The upper body of a benchtop laboratory machine is a welded, painted deck. This part is its front, running from the lower edge up and over to the flat top plate. Datum: the deck's underside is z = 0, the top plate's front edge y = 0, forward is negative; mm.
- Side walls: 1.2 steel, inner faces 377.6 apart. Their front edges start at y −39.5, z 0, lean back 15°, and round by 25 into the top at z 54.5. The side walls have flanges 22 wide at z 0, mitred at 45°.
- Below: a sponge gasket at y −37 to −32 and a hard spacer at y −32 to −24 both need a flat face at z 0.
- Behind: a rail with its top at z 50.5 carries a rubber strip 3.5 thick, y −4.4 to 0.6, which must be squeezed. Leave 1 to the top plate.
- Outer corners must look seamless and feel smooth. Hands rest here.
- 150 a year.

Its neighbours are welded steel, so it is the same 1.2 mm DC01: it welds to them and takes the same paint. Laser cutting, one fold and one rolled bend need no tool of their own, which suits 150 a year.

The sheet follows the side walls' edges, with an outer radius of 25. Its rear edge ends at y −1. There its underside lies at 54.5 − 1.2 = 53.3, which leaves 2.8 for the 3.5 strip: a squeeze of 20%. At the bottom a flange 22 wide turns back through 105°. It covers gasket and spacer, and its ends are mitred to meet the side flanges.

The smooth corner is a 3 mm blend, milled after welding. On two 1.2 sheets that leaves 1.2 × 1.414 − 3 × 0.414 = 0.45 mm at the thinnest, so the weld has to lie on the inside, where the blend does not cut it away. At the foot of each corner the sheets alone would not be seamless: this part's fold stops short of the side's and leaves a notch 3.5 wide and 3 high. So the notch is filled solid with TIG weld, against a copper block held outside, before the blend is milled; a fill only as thick as the sheet could be cut through where blend and fold meet. The mitres are filled with weld too, and all is ground flush before painting.

The part in FreeCAD (millimetres):

```python
"""Brow. The deck's rolled front.

The origin lies on the bench, under the machine: here the deck's underside is z = 264.5, and the top plate's front edge y = -161.
"""

import math
import FreeCAD as App
import Part
from FreeCAD import Vector


def sin(degrees):
    return math.sin(math.radians(degrees))


def cos(degrees):
    return math.cos(math.radians(degrees))


def tan(degrees):
    return math.tan(math.radians(degrees))


WIDTH = 380
SEAM_Z = 259.5
SHEET, BEND_R = 1.2, 1.2
FLANGE, MITRE_GAP = 22, 0.4
SIDE_X, WALL_X, FOLD_R = WIDTH / 2, WIDTH / 2 - SHEET, BEND_R + SHEET
GROOVE = 5
DECK_Z = SEAM_Z + GROOVE
TOP_Z = 319
BROW_Y, BROW_SLOPE, BROW_R = -200.5, 15, 25
TOP_FRONT_Y, TOP_GAP, TOP_EDGE_R = -161, 1, 3  # one blend runs up the brow's ends and on round the top plate


def setback(bend):
    """From the sharp corner of a fold to where its radius begins."""
    return FOLD_R * tan(bend / 2)


def flange(bend):
    """A flange with its fold, along the edge of a wall."""
    back = setback(bend)
    root_x, root_y = SIDE_X - back - MITRE_GAP, BROW_Y + back  # the notch left at each corner is filled with weld
    tip_x, tip_y = SIDE_X - FLANGE - MITRE_GAP, BROW_Y + FLANGE
    flat = Part.Face(Part.makePolygon([
        Vector(-root_x, root_y, DECK_Z),
        Vector(root_x, root_y, DECK_Z),
        Vector(tip_x, tip_y, DECK_Z),
        Vector(-tip_x, tip_y, DECK_Z),
        Vector(-root_x, root_y, DECK_Z),
    ])).extrude(Vector(0, 0, SHEET))
    root = Part.Face(Part.makePolygon([
        Vector(-root_x, root_y, DECK_Z),
        Vector(root_x, root_y, DECK_Z),
        Vector(root_x, root_y, DECK_Z + SHEET),
        Vector(-root_x, root_y, DECK_Z + SHEET),
        Vector(-root_x, root_y, DECK_Z),
    ]))
    fold = root.revolve(Vector(0, root_y, DECK_Z + FOLD_R), Vector(-1, 0, 0), bend)
    return flat.fuse(fold)


BROW_TOP_Y, BROW_BACK_Y = BROW_Y + (TOP_Z - DECK_Z) * tan(BROW_SLOPE), TOP_FRONT_Y - TOP_GAP
ROLL_Y, ROLL_Z = BROW_TOP_Y + BROW_R * tan((90 - BROW_SLOPE) / 2), TOP_Z - BROW_R  # the centre of the brow's bend


def roll(x, radius):
    """The arc of the brow's bend, from the top down to the slope."""
    points = [
        Vector(x, ROLL_Y + radius * cos(a), ROLL_Z + radius * sin(a))
        for a in (90, 135 - BROW_SLOPE / 2, 180 - BROW_SLOPE)
    ]
    return points[0], points[2], Part.Arc(*points).toShape()


def cheek(x):
    """The end of the brow."""
    top, front, arc = roll(x, BROW_R)
    lines = Part.makePolygon([
        front,
        Vector(x, BROW_Y, DECK_Z),
        Vector(x, BROW_BACK_Y, DECK_Z),
        Vector(x, BROW_BACK_Y, TOP_Z),
        top,
    ])
    return Part.Face(Part.Wire([arc] + lines.Edges))


def blended_brow():
    """The room the brow fills, with both ends blended."""
    square = cheek(-SIDE_X).extrude(Vector(WIDTH, 0, 0))
    edges = [
        e for e in square.Edges
        if e.BoundBox.XLength < 1
        and e.CenterOfMass.z > DECK_Z + 1
        and e.CenterOfMass.y < BROW_BACK_Y - 1
    ]
    return square.makeFillet(TOP_EDGE_R, edges)


def rolled_brow():
    bend = 90 + BROW_SLOPE
    foot = Vector(-WALL_X, BROW_Y + setback(bend) * sin(BROW_SLOPE), DECK_Z + setback(bend) * cos(BROW_SLOPE))
    inner_foot = foot + Vector(0, SHEET * cos(BROW_SLOPE), -SHEET * sin(BROW_SLOPE))
    outer_top, outer_front, outer_arc = roll(-WALL_X, BROW_R)
    inner_top, inner_front, inner_arc = roll(-WALL_X, BROW_R - SHEET)
    slope = Part.makePolygon([outer_front, foot, inner_foot, inner_front])
    top = Part.makePolygon([
        inner_top,
        Vector(-WALL_X, BROW_BACK_Y, TOP_Z - SHEET),
        Vector(-WALL_X, BROW_BACK_Y, TOP_Z),
        outer_top,
    ])
    section = Part.Face(Part.Wire([outer_arc] + slope.Edges + [inner_arc] + top.Edges))
    wall = section.extrude(Vector(2 * WALL_X, 0, 0))
    # both ends are milled to the blend, once they are welded from inside
    wall = wall.common(blended_brow())
    return wall.fuse(flange(bend)).removeSplitter()


result = rolled_brow()
Part.show(result)
```
